A cart's body shell is one bent plastic sheet whose ends meet at the middle of its rear wall. The shell hangs on the handles above and could swing at the bottom.

- Join the two ends from inside, across a 0.4 mm gap, and steady the shell against the socket tray below.
- The shell is 3 mm ABS; its rear wall is flat at the seam.
- The tray has an upright tab, 30 mm wide and 2.5 mm thick. Its rear face is 11 mm in front of the shell's inner face.
- The tray comes up from below after the shell is in place, and must find its way in unseen.
- Measured from the tab's top edge, the shell's lower edge is 11 mm below and a trim bead starts 69 mm above. The tray's roof is 17 mm below at the tab's front face, and rises forward from there at 41°.
- Nothing may show outside.
- Loads are knocks and hands only. Indoor use, wiped clean.
- Quantity: 80 a year.

Two jobs fit in one piece: a strap over the seam and a fork for the tab. Printed in PA12, the fork's slot needs no tooling at 80 a year.

The strap is 60 × 60 × 3 mm with 5 mm corners, which gives each end of the sheet a glued face 30 mm wide. It starts 2 mm above the shell's lower edge, so it stays out of sight.

The fork is 30 mm wide, like the tab. Its slot is 3.1 mm wide, leaving 0.3 mm on each side of the tab: enough for assembly, and little enough to stop the shell swinging. The tab enters 9 mm and stops 0.5 mm short of the slot's end, so the tray's height is set by its own screws. The mouth opens by 1.5 mm on each side to guide the tab in blind.

The front tine is 4 mm thick. Behind the slot, the body of the fork runs back solid to the strap, with a sloping top.

The part in FreeCAD (millimetres):

```python
"""Seam plate. Closes the shell's seam. Its fork takes the tray's tab, so that the shell can't swing on the handles.

x is forward and z up. The tab's top edge is at z = -400 and its rear face at x = -166; the seam is at y = 0.
"""

import FreeCAD as App
import Part
from FreeCAD import Vector

WALL = 2.5  # printed covers
SHELL_REAR = -180
SHELL_WALL = 3
TRAY_REAR = -166
TRAY_Z = (-505, -400)
TRAY_TAB = 15
SEAM_HALF = 30
SEAM_Z = (-409, -349)


def slab(corners, low, high):
    """Extrudes a side view (x, z) from y = low to y = high."""
    points = [Vector(x, low, z) for x, z in corners]
    face = Part.Face(Part.makePolygon(points + points[:1]))
    return face.extrude(Vector(0, high - low, 0))


back, (low, high), outer, inner, rim = SHELL_REAR + SHELL_WALL + 0.05, SEAM_Z, TRAY_REAR - 0.3, TRAY_REAR + WALL + 0.3, TRAY_Z[1] + 0.5

plate = Part.makeBox(3, 2 * SEAM_HALF, high - low, Vector(back, -SEAM_HALF, low))
plate = plate.makeFillet(5, [e for e in plate.Edges if e.BoundBox.XLength > 1])
fork = slab([(back, low), (outer - 1.5, low), (outer, low + 3), (outer, rim), (inner, rim), (inner, low + 3), (inner + 1.5, low), (inner + 4, low), (inner + 4, rim + 5), (back, rim + 18)], -TRAY_TAB, TRAY_TAB)

result = plate.fuse(fork).removeSplitter()
Part.show(result)
```
